A pair of these turns a gripper's hub by 90° when an air cylinder, hung high above, pushes on a 16 mm pin held between them; each takes half of 1,870 N. Measured from the tilt axis, the pin lies 125 mm behind and 125 mm below, and a 32 mm tube runs through along the axis itself. The hub's ring plate stands 42 mm ahead and offers solid metal only from 16 mm above to 9 mm below the axis, and again from 167 to 192 mm below; fourteen air tubes come through the opening between. An air manifold is fixed to the outer side by two M5 screws, 66 mm behind the axis and 82 and 104 mm below it. The need is 24 a year, indoors.

Each lever must join three things in one plane: tube, pin and ring plate. A flat 8 mm profile of S235, cut by laser and welded to tube and plate, does that without machining its outline.

It stands on the ring with two 20 mm feet, one at each solid band, and the air tubes pass through the gap between them. Inside corners of the gap have 10 mm radii. The gap's upper edge bends the other way, 4 mm ahead of the axis and 37 mm below it, and there its two straight runs meet in a sharp corner. With a 10 mm hollow there too, the outline would cross itself and run on round a 20 mm circle that hangs into the gap.

The narrowest way from pin to tube is about 25 mm wide, at the gap's upper corner. Half-way through the turn the push runs 117 mm past its middle. If it carried all of this lever's 935 N, it would see 935 × 117 / 860 = 127 MPa, and the lower foot relieves it. The eye round the tube has a 27 mm radius, and the one round the pin 20 mm.

The tube's hole is 32.4 mm, loose for welding. The 16 mm pin hole is reamed afterwards through both levers, so that the pin sits square. Two M5 threads take the manifold.

The model, in build123d:

```python
"""Lever. About the tilt axis, x to the rear. It stands on the foot plate's rim with two feet, and the tubes pass between them."""

import math
from build123d import *

ARM_D = 120
BACK_T = 8
PIVOT_Y = 180
PIVOT_Z = 88
LEVER_T = 8
PIN_D = 16
LEVER_PIN = (305, -37)  # y, z
FOOT_Y = ARM_D + BACK_T
FOOT_T = 10
CRADLE_Y = FOOT_Y + FOOT_T
PIVOT_TUBE_D = 32
CRADLE_EYE = 27
LEVER_EYE = 20
WELD_PLAY = 0.4
MANIFOLD_Y = 220
MANIFOLD_Z = -5
PORT_PITCH = 22
MANIFOLD_SCREW_Y = 26
SIDES = (-1, 1)


def belted(*circles):
    """The outline that runs anticlockwise round circles (x, y, radius): 0 is a sharp corner, a negative radius a hollow one."""
    runs = []
    for (x0, y0, r0), (x1, y1, r1) in zip(circles, circles[1:] + circles[:1]):
        turn = math.atan2(y1 - y0, x1 - x0) + math.asin((r0 - r1) / math.hypot(x1 - x0, y1 - y0))
        out = Vector(math.sin(turn), -math.cos(turn))
        runs.append((Vector(x0, y0) + out * r0, Vector(x1, y1) + out * r1, r1))
    with BuildSketch() as flat:
        with BuildLine():
            for (start, end, radius), following in zip(runs, runs[1:] + runs[:1]):
                Line(start, end)
                if radius:
                    TangentArc(end, following[0], tangent=end - start)
        make_face()
    return flat.sketch


MANIFOLD_SCREWS = [(MANIFOLD_Y + MANIFOLD_SCREW_Y, MANIFOLD_Z + side * PORT_PITCH / 2) for side in SIDES]

face, pin = CRADLE_Y - PIVOT_Y, (LEVER_PIN[0] - PIVOT_Y, LEVER_PIN[1] - PIVOT_Z)
with BuildPart() as lever:
    with BuildSketch():
        add(belted((0, 0, CRADLE_EYE), (face, 11, 0), (face, -9, 0), (-4, -37, 0), (24, -54, -10), (24, -137, -10), (face, -167, 0), (face, -187, 0),
                   (*pin, LEVER_EYE), (pin[0] - 16, pin[1] + LEVER_EYE + 20, -20)))
        Circle((PIVOT_TUBE_D + WELD_PLAY) / 2, mode=Mode.SUBTRACT)
        with Locations(pin):
            Circle(PIN_D / 2, mode=Mode.SUBTRACT)
        with Locations(*[(y - PIVOT_Y, z - PIVOT_Z) for y, z in MANIFOLD_SCREWS]):
            Circle(5 / 2, mode=Mode.SUBTRACT)
    extrude(amount=LEVER_T)

result = lever.part
```
